Outer shell for the left thigh of a 400 mm toy robot. Places are (back, up from the floor) in mm; h is measured outward from the joint with the inner shell.

The leg swings on a 5 mm steel stud at (4, 174), whose 7 mm washer seats at h 21. The shin's top is a tongue from −10 to 26 back, its face at h 17, with 8.75 mm holes at (−2, 119) and (17, 117); the knee must stay straight. Below the tongue, the shin's shoulders rise to 105 mm from the floor and reach h 25 under the disc. Screws of 2.6 mm come through the inner shell at (−15, 165), (−15, 125) and (26, 143), in wells that end at h 10; the screws' tips reach h 16. A moving link fills h 2 to 6 and needs a guide near (18, 161); the 8.6 mm sleeve round its top, at (22, 174), reaches h 18 and moves 4 mm up and down.

Outside sit a 27 mm disc at (6, 113) and a cover, with a screw at (0, 143) whose cup seats at h 24, and a 3 mm peg at (4, 186).

Worst load: 50 N at the ankle, (12, 37). Make 100,000 a year.

The knee only has to stay straight, so it needs no pivot. Two hollow pegs, 8.5 mm across, stand on the shell and enter the tongue's holes by 3 mm. A push at the ankle gives 50 x 81 = 4,050 N mm at the pegs. Over the 19 mm between them that is about 210 N each if this shell took it alone. The shear is only 6 MPa, but the tongue's wall pushes 11.5 mm from the pegs' roots: 210 x 11.5 = 2,415 N mm, on a section modulus of 59 mm³, bends them at 41 MPa, about the yield of ABS. The inner shell has two like pegs that take about half, which leaves some 20 MPa here.

The shell is ABS with 1.9 mm walls, moulded in one pull. At the hip, a boss from h 18 to 21 is bored 5.2 mm for the stud, with a lead-in because the stud is met blind. Outside, a recess gives the washer its flat seat.

Three bosses with 2.1 mm pilots take the screws from the inner side, so none shows outside. A thin rib ends 0.2 mm from the link and keeps it in its plane. The disc drops 0.6 mm into a round recess, which centres it for gluing. A cup, a pilot and a 3.1 mm hole locate the cover.

The model, in FreeCAD:

```python
"""Left thigh outer."""

import math

import FreeCAD as App
import Part
from FreeCAD import Vector

WALL = 1.9
DRAFT = 1.5
PIN_DRAFT = 0.6  # bosses, ribs and wells
PLAY = 0.2  # between moulded pieces that move
PILOT, BOSS, WELL = 2.1, 5.5, 5.4
LEAD_IN = 0.6  # of bores that are met blind
HIP = (4, 174)
KNEE = (6, 113)
LEG_X, THIGH_X = 46, 42  # parting faces of shin and foot, and of the thigh
LINK_THICK = 4
KNEE_PEGS, KNEE_PEG = [(-2, 119), (17, 117)], 8.5  # they lock the knee straight
TONGUE = (-10, 26, 13)  # top of the shin: front, back, half width
THIGH_SCREWS = [((-15, 165), 10), ((-15, 125), 10), ((26, 143), 10)]
COVER_SCREW, COVER_PEG, COVER_SEAT = (0, 143), (4, 186), 24
KNEE_DISC = 27
KNEE_FACE = 30
DISC_SEAT = 0.6
HIP_SEAT = 21
HIP_BOLT = 5
THIGH = [(109, -14, 29, 24, 8, 6, 7, 5), (120, -23, 30, 27.5, 11, 8, 8, 7), (146, -24, 35, 29.5, 12, 8, 9, 7), (174, -23, 31, 27.5, 11, 8, 10, 8),
         (186, -20, 28, 26, 10, 8, 11, 9), (195, -13, 21, 23.5, 8, 8, 9, 8), (200.5, -4, 12, 19, 5, 6, 5, 6)]


def tan(degrees):
    return math.tan(math.radians(degrees))


def facets(y, x0, x1, high, a0, b0, a1, b1, lean=3):
    """A row: the half section at y, x0 to x1 wide, with its corners bevelled a wide and b high."""
    return y, [(x0, 0), (x0 + (high - b0) * tan(lean), high - b0), (x0 + a0, high), (x1 - a1, high), (x1 - (high - b1) * tan(lean), high - b1), (x1, 0)]


def moved_in(net, i, j, inset):
    """Point j of row i, moved so that all facets round it move inward by inset."""
    normals = [(net[a + 1][b + 1] - net[a][b]).cross(net[a + 1][b] - net[a][b + 1]).normalize()
               for a in (i - 1, i) for b in (j - 1, j) if 0 <= a < len(net) - 1 and 0 <= b < len(net[0]) - 1]
    free_y, free_z = float(0 < i < len(net) - 1), float(0 < j < len(net[0]) - 1)
    move = Vector(0, inset * ((i == 0) - (i == len(net) - 1)), 0)
    for _ in range(12):
        pull = sum((n * (-inset - n.dot(move)) for n in normals), Vector()) / len(normals)
        move = move + Vector(pull.x, pull.y * free_y, pull.z * free_z)
    return net[i][j] + move


def section(corners, blend):
    """A half section through its corners, each blended over that length."""
    poles = [corners[0]]
    for before, corner, after in zip(corners, corners[1:], corners[2:]):
        ends = [corner + (p - corner) * min(blend / (p - corner).Length, 0.36) for p in (before, after)]
        poles += [ends[0], corner, ends[1]]
    poles.append(corners[-1])
    spans = len(poles) - 2
    curve = Part.BSplineCurve()
    curve.buildFromPolesMultsKnots(poles, [3] + [1] * (spans - 1) + [3], [float(k) for k in range(spans + 1)], False, 2)
    return Part.Wire([curve.toShape(), Part.makeLine(poles[-1], poles[0])])


def evened(net):
    """Rows at even steps, on curves that pass through the given rows and never overshoot them."""
    if len(net) == 2:
        return net
    steps = [max((b[j] - a[j]).Length for j in (0, -1)) for a, b in zip(net, net[1:])]
    rates = [[(q - p) / h for p, q in zip(a, b)] for a, b, h in zip(net, net[1:], steps)]
    slopes = [rates[0]]
    for a, b in zip(rates, rates[1:]):
        slopes.append([Vector(*[2 * u * v / (u + v) if u * v > 1e-12 else 0.0 for u, v in zip(p, q)]) for p, q in zip(a, b)])
    slopes.append(rates[-1])
    out, count = [], 2 * len(net)
    for i in range(count):
        s, k = i * sum(steps) / (count - 1), 0
        while k < len(steps) - 1 and s > steps[k]:
            s, k = s - steps[k], k + 1
        t, h = s / steps[k], steps[k]
        out.append([a * ((1 + 2 * t) * (1 - t) ** 2) + p * (t * (1 - t) ** 2 * h) + b * (t * t * (3 - 2 * t)) + q * (t * t * (t - 1) * h)
                    for a, b, p, q in zip(net[k], net[k + 1], slopes[k], slopes[k + 1])])
    return out


def skin(rows, inset=0.0, blend=4, creases=(), past=1.0):
    """Half a body, lofted along Y through rows and creased at the rows named. It reaches past the parting face, and its ends have draft."""
    net = [[Vector(x, y, z) for x, z in points] for y, points in rows]
    net = [[moved_in(net, i, j, inset) for j in range(len(row))] for i, row in enumerate(net)]
    middle, half, level = (rows[-1][0] + rows[0][0]) / 2, (rows[-1][0] - rows[0][0]) / 2, -(past + inset / 4)

    def wire(row):
        ends = [row[a] + (row[b] - row[a]) * (level / row[b].z) for a, b in ((0, 1), (-1, -2))]
        return section([Vector(p.x, p.y - (p.y - middle) / half * p.z * tan(DRAFT), p.z) for p in (ends[0], *row[1:-1], ends[1])], blend)

    stops = [0, *(k for k, row in enumerate(rows) if row[0] in creases), len(rows) - 1]
    runs = [[wire(row) for row in evened(net[a:b + 1])] for a, b in zip(stops, stops[1:])]
    flanks = [max(Part.makeLoft(run, False, len(run) == 2, False, 8).Faces, key=lambda f: f.CenterOfMass.z) for run in runs]
    caps = [runs[0][0], runs[-1][-1]]

    # the floor's outline: up the low x side, across, and back down the other side
    rims = [sorted((e for e in f.Edges if abs(e.CenterOfMass.z - level) < 1e-3), key=lambda e: e.CenterOfMass.x) for f in flanks]
    first, last = [min(w.Edges, key=lambda e: e.CenterOfMass.z) for w in caps]
    floor = Part.Face(Part.Wire([*(r[0] for r in rims), last, *(r[-1] for r in reversed(rims)), first]))

    shell = Part.Compound([*flanks, floor, *(Part.Face(w) for w in caps)])
    shell.sewShape()
    body = Part.Solid(shell.Shells[0])
    if not body.isValid():
        body.fix(1e-7, 1e-7, 1e-7)
    if body.Volume < 0:
        body.reverse()
    return body


def box(x0, x1, y0, y1, z0, z1, draft):
    """A block from z0 to z1; it narrows on the way by the draft."""
    wires = []
    for z, g in ((z0, 0), (z1, (z1 - z0) * tan(draft))):
        wires.append(Part.makePolygon([Vector(x0 + g, y0 + g, z), Vector(x1 - g, y0 + g, z), Vector(x1 - g, y1 - g, z),
                                       Vector(x0 + g, y1 - g, z), Vector(x0 + g, y0 + g, z)]))
    return Part.makeLoft(wires, True, True)


def post(at, d, z0, z1, draft=0.0):
    """A round post, d across at z0, that narrows toward z1 by the draft."""
    base, high = Vector(at[0], at[1], z0), z1 - z0
    if draft:
        return Part.makeCone(d / 2, d / 2 - high * tan(draft), high, base)
    return Part.makeCylinder(d / 2, high, base)


def turned(profile, at):
    """A profile of (radius, height) revolved about an upright axis through at."""
    # the seam of the knee's drum runs inside a peg's boss, so it splits no face
    points = [Vector(at[0] + 0.8 * r, at[1] + 0.6 * r, h) for r, h in profile]
    face = Part.Face(Part.makePolygon(points + points[:1]))
    return face.revolve(Vector(at[0], at[1], 0), Vector(0, 0, 1), 360)


def barrel(at, radius, high, bevel, inset=0.0, past=2.5):
    """A drum on the parting face with a bevelled edge."""
    r, h, b = radius - inset, high - inset, bevel - 0.6 * inset
    return turned([(0, -past - inset / 4), (r + (h - b + past) * tan(DRAFT), -past - inset / 4), (r, h - b), (r - b, h), (0, h)], at)


def boss(at, tip=0.0, bore=PILOT, d=BOSS, lead=0.25):
    """A tube that stands on the shell's inside and ends at tip above the parting face, with a lead-in and draft."""
    r, lean = bore / 2, 60 * tan(PIN_DRAFT)
    return turned([(r + lead, tip), (d / 2 - 0.2, tip), (d / 2, tip + 0.2), (d / 2 + lean, tip + 60), (r - lean, tip + 60), (r, tip + lead)], at)


def funnel(at, bore, mouth, lead=LEAD_IN):
    """The lead-in of a bore that runs up from its mouth."""
    return turned([(0, mouth - 0.1), (bore / 2 + lead + 0.1, mouth - 0.1), (bore / 2 - 0.3, mouth + lead + 0.3), (0, mouth + lead + 0.3)], at)


def disc_seat(at, d, face, inset=0.0):
    """The shallow recess that locates a blue disc."""
    return post(at, d + 0.2 + 2 * inset, face - DISC_SEAT - inset, 60, -DRAFT)


def thigh_form(inset=0.0):
    """The outer half, drawn above the parting face."""
    body = skin([facets(*row) for row in THIGH], inset, 4, (120,))
    drum = barrel(KNEE, KNEE_DISC / 2 + 1.4, KNEE_FACE, 0.8 + 0.6 * inset, inset)
    return body.fuse(drum).cut(disc_seat(KNEE, KNEE_DISC, KNEE_FACE, inset))


def thigh_notches():
    """Room for the shin's tongue and for its shoulders below the knee."""
    shift = LEG_X - THIGH_X
    return [box(TONGUE[0] - 0.5, TONGUE[1] + 0.5, 100, 112, -1, TONGUE[2] + shift + PLAY, 0.5),
            box(-20, 35, 90, 106, -1.5, 21 + shift, 1)]


def thigh_half():
    shift = LEG_X - THIGH_X
    inside = [boss(p, meet) for p, meet in THIGH_SCREWS]
    inside += [boss(p, TONGUE[2] + shift - 3, KNEE_PEG - 3.2, KNEE_PEG) for p in KNEE_PEGS]
    tip = shift + LINK_THICK / 2 + PLAY
    inside.append(box(15, 22, 160, 161.6, tip, tip + 60, -PIN_DRAFT))  # the rib guides the link
    inside += [post(HIP, 12.2, HIP_SEAT - 3, 40, -DRAFT), post(COVER_SCREW, 11.6, COVER_SEAT - 1.7, 40, -DRAFT), post(COVER_SCREW, BOSS, 16.5, 24, -DRAFT)]

    # the half shell, with all that stands inside it
    beyond = Part.makeBox(1000, 1000, 200, Vector(-500, -500, -200))
    thigh = thigh_form().cut(beyond).cut(thigh_form(WALL).cut(inside))

    thigh = thigh.cut(thigh_notches())
    thigh = thigh.cut([post(HIP, HIP_BOLT + PLAY, 17, 40), funnel(HIP, HIP_BOLT + PLAY, HIP_SEAT - 3),
                       post(COVER_SCREW, PILOT, 15, 30), post(COVER_PEG, 3.1, 20, 40)])
    thigh = thigh.cut([post(HIP, 8.6, HIP_SEAT, 40, -DRAFT), post(COVER_SCREW, WELL + 2.8 + 2 * 0.15, COVER_SEAT, 40, -DRAFT)])
    return thigh.removeSplitter()


result = thigh_half()
Part.show(result)
```
